A two-tank wet bench for cleaning and acid-dipping metal parts is worked from the front. This part closes the cabinet there, carries the deck's front edge and is the front wall of the spill tray.

- Datums: the ground, and the upright plane of the two end panels' front edges, on which the part lands.
- The end panels' outer faces are 1,981 mm apart.
- The cabinet floor is 12.7 mm thick, lies on the ground and ends at the same plane. That joint must hold liquid.
- The deck's underside is 914.3 mm above the ground. Its nose reaches 25.7 mm ahead of the plane, and drips from it must fall clear of the part.
- A 45 kg basket may stand on the deck.
- Leaked liquid of density 1.2 may stand 267 mm deep on the cabinet floor.
- Splashes are alkaline cleaner and dilute sulphuric acid, at up to 50 °C.
- The operator stands against it all day.
- 20 a year.

Acid would find the first scratch in painted steel, so this is polypropylene (PP) sheet, which welds to a PP cabinet and is routed without tooling.

The leak sets the thickness. At the foot, liquid 267 mm deep presses with 3.15 kPa. Taken as a cantilever, the panel sees 0.00315 × 267² / 6 = 37 N·mm per mm. That is 1.4 MPa in 12.7 mm sheet, against the 3.5 MPa I allow at PP welds. In 6 mm sheet it would be 6.2 MPa.

The panel is 1,981 mm wide, so it covers the front edges of both end panels and the operator faces one sheet without a seam. At 914.3 mm high it runs from the ground to the deck, which rests on its top edge. With 12.7 mm of thickness its face lies 13 mm behind the deck's nose, and drips fall clear.

The two upright outer edges are rounded to 5 mm, because people brush past them. The top and bottom edges stay square for the deck and the ground.

The part in FreeCAD (millimetres):

```python
"""Front panel, drawn lying on its back: y runs up from the ground, z forward from the end panels' front edges."""

import FreeCAD as App
import Part
from FreeCAD import Vector

LENGTH = 1981
SHEET = 12.7
EASE = 5
DECK_Z = 927
UNDER_DECK = DECK_Z - SHEET
width = LENGTH
height = UNDER_DECK
thickness = SHEET

panel = Part.makeBox(width, height, thickness, Vector(-width / 2, 0, 0))
end_edges = [
    e
    for e in panel.Edges
    if abs(e.CenterOfMass.z - thickness) < 1e-4
    and abs(abs(e.CenterOfMass.x) - width / 2) < 1e-4
]
result = panel.makeFillet(EASE, end_edges)
Part.show(result)
```
